A hydraulic cylinder helps a robot's shoulder carry its arm. This piece ties the cylinder's closed end to a pivot pin on the robot's column. Datum: the pivot's axis, at the middle of its bearing.

- Bearing: 80 mm outside, 40 mm wide, pressed in.
- Cylinder tube: 75 mm outside, 60 mm bore, square to the pivot; its end face stands 80 mm from the datum and must be centred.
- Four M12 tie rods, on a 72 mm square round the tube's axis, pull the tube against this piece.
- The space behind the piston holds air and must breathe through an M8 x 1 filter plug.
- The column's boss is 116 mm across, and its face lies 28 mm to one side of the datum. The piece swings about it without touching.
- Pull: 56 kN, reversing never, varying with every stroke.
- Oil mist, 10 to 55 °C; 300 a year.

The piece turns a pull spread over four rods into one bearing eye. I mill it from a block of S355. At 300 a year that needs no pattern, and the bearing bore and tube seat come out true.

The eye is 112 mm across and 40 thick, like its bearing. Beside the 79.97 mm press bore, 2 x 16 x 40 mm carries 56 kN at 44 MPa. A 70 mm neck leads to a 100 x 100 mm sole.

The sole starts 62 mm from the pivot, because it reaches past the boss's face and must clear its 58 mm radius: 4 mm remain. It is 22 mm thick, all of it thread for the M12 rods. The rods pull 16 mm outside the eye's flanks, which bends the sole to about 80 MPa where the tube's seat thins it to 18.

That seat is 75.2 mm wide and 4 deep. A 4.5 mm hole inside the tube's bore meets a cross-drilling for the breather. Paint is masked from the seats.

The model, in CadQuery:

```python
"""Cylinder foot."""

import cadquery as cq


def corners(u, v):
    return [(u, v), (-u, v), (-u, -v), (u, -v)]


FINE = {8: 1, 10: 1, 16: 1.5, 20: 1.5}  # pitches of the ports for oil, gas and air: DIN 3852-1
BEARINGS = {"6001": (12, 17.1, 28, 8), "6004": (20, 27, 42, 12), "6804": (20, 23.8, 32, 7), "61911": (55, 64, 80, 13), "SL045010": (50, 61, 80, 40)}  # bore, race, outside, width
HOUSED = {name: d - (0.02 if d < 50 else 0.03) for name, (_, _, d, _) in BEARINGS.items()}  # their seats, bored to N7
CYLINDER_D = 75
CYLINDER_FROM = 80
EYE_D = 112
EYE_WIDTH = 40
TIE_RODS = corners(36, 36)
BREATHER = (0, -50, CYLINDER_FROM - 9)


def port(at, size, depth, through):
    """A fine thread for a plug or fitting, going in along +y."""
    r = round(size - FINE[size] + 0.04, 1) / 2
    return (
        cq.Workplane("XY", origin=at)
        .polyline([(0, 0), (size / 2, 0), (size / 2, depth), (r, depth), (r, through), (0, through + 0.36 * r)])
        .close()
        .revolve(360, (0, 0), (0, 1))
    )


def eye(reach, neck, sole):
    """A bearing eye about y with a neck along z, which flares into a sole."""
    upright = (True, True, False)
    return (
        cq.Workplane("XZ")
        .circle(EYE_D / 2)
        .extrude(EYE_WIDTH / 2, both=True)
        .union(cq.Workplane("XY").box(neck, EYE_WIDTH, reach, centered=upright))
        .union(cq.Workplane("XY", origin=(0, 0, reach - 8)).box(sole, EYE_WIDTH, 8, centered=upright))
        .edges("|Y")
        .edges(cq.selectors.BoxSelector((-neck / 2 - 1, -EYE_WIDTH, 1), (neck / 2 + 1, EYE_WIDTH, reach - 1)))
        .fillet(10)
        .cut(cq.Workplane("XZ").circle(HOUSED["SL045010"] / 2).extrude(EYE_WIDTH, both=True))
    )


block = cq.Workplane("XY", origin=(0, 0, CYLINDER_FROM - 18)).box(100, 100, 22, centered=(True, True, False))

result = (
    eye(CYLINDER_FROM - 10, 70, 100)
    .union(block)
    .faces(">Z")
    .workplane(origin=(0, 0, 0))
    .hole(CYLINDER_D + 0.2, 4)
    .faces(">Z")
    .workplane(origin=(0, 0, 0))
    .pushPoints(TIE_RODS)
    .hole(12, 22)
    .cut(port(BREATHER, 8, 10, 32))
    .cut(cq.Workplane("XY", origin=(0, -24, CYLINDER_FROM)).circle(4.5 / 2).extrude(-9))
)
```
